The free end of a ball screw runs inside a hollow push rod and must not knock against it. This part steadies that end. The datum is the shoulder where the screw's 12 mm thread stops.

- Screw tip: 5.96 mm across and 11 mm long, with a clip groove from 8.05 to 8.8 mm. The clip is 11 mm across.
- Rod: stainless, with a reamed 14 mm bore that slides over the part for 200 mm at up to 250 mm/s.
- The screw turns at up to 3,000 rpm.
- Air in the rod must get past: 154 mm² × 250 mm/s = 38 cm³/s.
- Only light side load, from the screw's own weight and run-out.
- Lithium grease; up to 60 °C.
- The rod is pushed on over the part at assembly.
- Yearly need: 500.

The bush both turns and slides against steel under a light load, which suits greased acetal. A plain ring like this is quickest turned from bar.

The bore is 6 mm, 0.04 mm over the tip, and the 8 mm length fits between shoulder and clip.

The outside is the real choice. At 13.75 mm it has 0.25 mm of play in the rod, which leaves a ring of π × 13.9 × 0.125 = 5.5 mm² for air. The 38 cm³/s then passes at about 7 m/s. With the play on the tip, the screw's end can still move only about 0.15 mm off centre, where the bare thread could move 1 mm before it struck the bore. Warming by 40 K makes the bush about 0.06 mm larger, so it stays free.

Outside chamfers of 0.8 mm guide the rod on.

The model, in build123d:

```python
"""Tip bush."""

from build123d import *

EDGE = 0.3
SCREW_TIP_D = 6
TIP_BUSH_D, TIP_BUSH_L = 13.75, 8  # its play in the reamed tube lets the air by
TIP_BUSH_OUT = [(TIP_BUSH_D, 0, 0.8), (TIP_BUSH_D, TIP_BUSH_L, 0.8)]
TIP_BUSH_IN = [(SCREW_TIP_D, 0, EDGE), (SCREW_TIP_D, TIP_BUSH_L, EDGE)]


def chamfered(outline):
    """A closed turned outline as (radius, z), with its chamfers drawn out."""
    corners, points = [Vector(p[0] / 2, p[1]) for p in outline], []
    for k, (p, here) in enumerate(zip(outline, corners)):
        ways = [corners[k - 1], corners[(k + 1) % len(corners)]]
        points += [here + (way - here).normalized() * p[2] for way in ways] if len(p) > 2 else [here]
    return [(p.X, p.Y) for p in points]


def half_section(outside, inside=None):
    """The face that is revolved about Z: between an outside and an inside, or solid to the axis."""
    inside = inside or [(0, outside[0][1]), (0, outside[-1][1])]
    with BuildSketch(Plane.XZ) as half:
        with BuildLine():
            Polyline(*chamfered(outside + inside[::-1]), close=True)
        make_face()
    return half.sketch


with BuildPart() as bush:
    revolve(half_section(TIP_BUSH_OUT, TIP_BUSH_IN), Axis.Z)

result = bush.part
```
